The ball needs a tread that grips hard floors and short carpet, and that rocks it back upright from a small lean. The ball weighs 55 g, with its mass centred.

From the ball's centre: the drum under the tread is a 45.4 mm sphere, which runs at each side into a 32.6 mm collar ending at 16 mm. It has two pockets, 5 mm across and 0.7 mm deep, opposite each other on the middle circle. Toothed rings turn with the drum, their backs at 17.2 mm. A frame swings round the outside; its inner radius is 26.5 mm at the middle, 24.7 at 10 mm to the side and 19.1 at 17 mm. The tread must not touch it.

Drive torque reaches 9 mN m before the tread slips. It has to go on over the finished drum, without glue. 200,000 a year.

Going on over a finished drum decides the material. The side openings are 31.8 mm and must pass a 45.4 mm sphere, a stretch of 43 %, so I use silicone. The same stretch lets it peel off its core after pressing.

It is moulded 2.5 % smaller than the drum, so it grips, and two 4.8 mm studs in the drum's pockets stop it creeping round. Fitted, it stands about 25.5 mm in radius, 1 mm inside the frame.

The crown is fuller than an ellipse, with exponent 2.5. As moulded, the radius over the ribs grows from 25.0 to 25.2 mm at a lean of 15 degrees, so the ball must climb to tip and rolls back until then. An ellipse this narrow would tip at once.

Eighteen ribs, 0.8 mm high, run across the tread and fade out 14 mm from the middle.

The part in CadQuery (millimetres):

```python
"""Tyre."""

import math
import cadquery as cq

TYRE_R, RIB_HEIGHT, RIB_COUNT, RIB_REACH = 25, 0.8, 18, 14
RIB_WAVE = (1, 0.85, 0.4, 0, 0.4, 0.85)  # one rib, from crest to crest
TYRE_HALF, TYRE_POLE = 16.8, 20.7  # half width; where the crown's curve would close
CROWN_FULLNESS = 2.5  # fuller than an ellipse (2), so that the ball rocks back on to its tread from a lean of 15 degrees
LIP_FLARE = 0.15
TYRE_STRETCH = 0.025  # moulded so much under the drum's size
STUD_D, STUD_HEIGHT = 5, 0.7  # keys the tyre to the drum
DRUM_R = 22.7
COLLAR_R, COLLAR_END = 16.3, 16.0


def polar(r, degrees):
    return r * math.cos(math.radians(degrees)), r * math.sin(math.radians(degrees))


def tread(z):
    """The tyre's outline at z along the axle: a full crown, with ribs that fade toward the rims."""
    valley = (TYRE_R - RIB_HEIGHT) * (1 - abs(z / TYRE_POLE) ** CROWN_FULLNESS) ** (1 / CROWN_FULLNESS)
    rib = RIB_HEIGHT * max(1 - (z / RIB_REACH) ** 4, 0) ** 2
    wave = RIB_WAVE * RIB_COUNT
    points = [cq.Vector(*polar(valley + rib * share, 360 * k / len(wave)), z) for k, share in enumerate(wave)]
    return cq.Wire.assembleEdges([cq.Edge.makeSpline(points, periodic=True, parameters=list(range(len(wave) + 1)))])


def tyre_room():
    """What the tyre closes round: the drum less the stretch, and less the two studs. Its lips stand as stretched."""
    drum_r = DRUM_R * (1 - TYRE_STRETCH)
    collar_r = COLLAR_R * (1 - TYRE_STRETCH)
    shoulder = math.sqrt(drum_r**2 - collar_r**2)  # where the drum meets its collar
    room = (
        cq.Workplane("XZ")
        .moveTo(0, -TYRE_HALF)
        .lineTo(COLLAR_R + LIP_FLARE, -TYRE_HALF)
        .lineTo(COLLAR_R, -COLLAR_END)
        .lineTo(collar_r, -COLLAR_END)
        .lineTo(collar_r, -shoulder)
        .threePointArc((drum_r, 0), (collar_r, shoulder))
        .lineTo(collar_r, COLLAR_END)
        .lineTo(COLLAR_R, COLLAR_END)
        .lineTo(COLLAR_R + LIP_FLARE, TYRE_HALF)
        .lineTo(0, TYRE_HALF)
        .close()
        .revolve(360, (0, 0), (0, 1))
    )
    for way in (1, -1):
        stud = (
            cq.Workplane("XZ", origin=(0, way * (drum_r - STUD_HEIGHT), 0))
            .circle(STUD_D / 2 - 0.1)
            .extrude(-way * 2)
        )
        room = room.cut(stud)
    return room


tyre = cq.Workplane(obj=cq.Solid.makeLoft([tread(TYRE_HALF * k / 8) for k in range(-8, 9)]))
tyre = tyre.cut(tyre_room())

result = tyre
```
